- Anchors four thin wires where they leave a turning joint, so that their twist never reaches the plug on the sensor board.
- Datum: the board's top face and the joint axis.
- The board has a 6 mm hole on the axis. A PTFE tube, 5 across, comes up through it and ends about 1.7 above the board; it must touch neither board nor the magnet below.
- The wires go on in a silicone sleeve 3 across and 6 long, tied down with 2.2 mm lacing tape.
- Two M1.6 screws with 3 mm heads hold the board, at x -2.2, y ±12.4. Tracks run between them.
- Two wire sockets stand at x -9.7 to -6.7, from 1 to 7 on each side of y 0.
- 600 a year.

The board's own two screws are the only fixings near the axis, so the part spans between them and needs none of its own. Its arm is just 2 wide, which keeps it well away from the sockets. So slim an arm needs a stiff material, and it is milled from 6061-T6, about forty times as stiff as printed PA12.

Only the 3 mm ears at the screws touch the board. Everything between them is relieved by 0.5, clear of the tracks.

The hub on the axis is 7.6 across. From below, a 5.3 seat, 1.2 deep from the relieved underside, takes the tube's end and holds it central in the board's hole; its floor is 1.7 above the board. A 3 mm hole leads the sleeve on. Above it stands half of a 6 mm post, 4.8 high, with a hollow in which the sleeve lies while the tape is drawn round both.

The part is anodised all over, as it has no threads or close fits to mask.

CAD program (build123d, mm):

```python
"""Cable bridge. Stands on the encoder board under its two screws. It holds the liner's end off board and magnet, and its post takes the twist off the plug."""

import math
from build123d import *

UP = (Align.CENTER, Align.CENTER, Align.MIN)
CLEAR = {1.6: 1.8, 2: 2.2, 2.5: 2.7, 3: 3.4}
HOUSING_D = 28
ENCODER_PCD = 25.2
ENCODER_SCREW_ANGLE = 100
STUD_ANGLE = 120
WIRE_SLEEVE_D = 3
TIE_POST_D = 6
TIE_POST_H = 4.8
LINER_SEAT_D = 5.3
BRIDGE_T, BRIDGE_W, BRIDGE_HUB_D, BRIDGE_EAR_D, BRIDGE_BLEND, BRIDGE_SEAT_Z = 2.4, 2, 7.6, 3, 1.6, 1.7  # on the encoder board
BRIDGE_RELIEF, BRIDGE_SPAN = 0.5, 21.6  # clear of the board's tracks


def polar(radius, angle):
    return radius * math.cos(math.radians(angle)), radius * math.sin(math.radians(angle))


ENCODER_SCREWS, ENCODER_STUDS = ([polar(ENCODER_PCD / 2, s * angle) for s in (1, -1)] for angle in (ENCODER_SCREW_ANGLE, STUD_ANGLE))


def tie_post_outline(d):
    """Half a round, toward x; the wires' sleeve lies in its hollow."""
    with BuildSketch() as outline:
        Circle(d / 2)
        Rectangle(d, 2 * d, align=(Align.MAX, Align.CENTER), mode=Mode.SUBTRACT)
    return outline.sketch


def bridge_outline():
    (x, y), _ = ENCODER_SCREWS
    with BuildSketch() as outline:
        Circle(BRIDGE_HUB_D / 2)
        with Locations((x, 0)):
            Rectangle(BRIDGE_W, 2 * y)
        with Locations(*ENCODER_SCREWS):
            Circle(BRIDGE_EAR_D / 2)
        fillet(outline.vertices().filter_by(lambda v: abs(abs(v.X - x) - BRIDGE_W / 2) < 0.01), BRIDGE_BLEND)
    return outline.sketch


outline, post = bridge_outline(), tie_post_outline(TIE_POST_D)
with BuildPart() as bridge:
    extrude(outline, amount=BRIDGE_T, dir=(0, 0, 1))
    extrude(post, amount=BRIDGE_T + TIE_POST_H, dir=(0, 0, 1))
    Box(HOUSING_D, BRIDGE_SPAN, BRIDGE_RELIEF, align=UP, mode=Mode.SUBTRACT)
    Cylinder(LINER_SEAT_D / 2, BRIDGE_SEAT_Z, align=UP, mode=Mode.SUBTRACT)
    Hole(WIRE_SLEEVE_D / 2)
    with Locations(*ENCODER_SCREWS):
        Hole(CLEAR[1.6] / 2)

result = bridge.part
```
